A microscope slide, 76 x 26 x 1 mm, lies in a pocket 2 mm longer and wider than itself. I want it pushed against two adjoining walls of that pocket, always the same way, with 1.5 to 2.5 N on the opposite corner. Take that corner as the origin. You have a recess, 0.6 mm deep, that starts 9 mm behind the corner and runs 43 mm past it, 5 mm to each side of its centre line. The line leaves the corner at 30° to the extended short edge of the slide. The recess floor lies 0.2 mm above the slide's underside, and its side walls may take load. The floor is 1.7 mm thick and has an M2 thread through it, 38 mm past the corner and 2.5 mm off the line, on the side away from the slide. Nothing may stand more than 4 mm above that floor, since objectives pass over it. Slides are changed by hand many times a day, with alcohol about. Yearly need: 150.

A soft push that hardly changes with slide size calls for a long thin spring, so I use a finger of 1 mm stainless spring wire, bent like a hairpin. It lies 0.2 to 1.2 mm above the slide's underside and meets the glass on its edge.

The long leg works over 38 mm. Bent 6° wider than it sits, it is pushed back 4 mm. Stiffness is 3 x 193,000 x 0.049 / 38³ = 0.52 N/mm, so it presses with about 2 N, as long as the bend is clamped. Stress at the root is about 800 MPa, which hard-drawn 301 bears.

The bend, 2 mm in radius, loops round an M2 screw, whose head clamps it to the floor through a washer, 5 mm across and 0.3 mm thick. The head ends 3.3 mm above the floor. Tightened to 0.2 N m, the screw presses with about 500 N, and friction holds 0.15 x 500 x 2 faces x 2 mm = 300 N mm against the finger's 80. With the screw loose, the bend and the short leg would give as well, and the push would drop to 1.2 N or less, which is too little. The 10 mm short leg leans on the recess wall and stops the hairpin from turning. The tip runs 6 mm past the corner, so that the glass can't slip off the wire's end.

CAD program (CadQuery, mm):

```python
"""Slide clip.

The origin is on the wire's axis, 0.5 mm out from the slide's corner and 0.5 mm above the recess floor.
x runs along the recess from the corner, y away from the slide, z up.
"""

import cadquery as cq

CLIP_WIRE = 1
CLIP_RADIUS = 2
CLIP_LEGS = (38, 10)
CLIP_TAB = 6


def make_slide_clip():  # a hairpin, drawn as it sits; the free spring is bent 6 degrees wider
    (long, short), across = CLIP_LEGS, 2 * CLIP_RADIUS
    path = (
        cq.Workplane("XY")
        .moveTo(-CLIP_TAB, 0)
        .lineTo(long, 0)
        .threePointArc((long + CLIP_RADIUS, CLIP_RADIUS), (long, across))
        .lineTo(long - short, across)
    )
    return cq.Workplane("YZ", origin=(-CLIP_TAB, 0, 0)).circle(CLIP_WIRE / 2).sweep(path)


result = make_slide_clip()
```
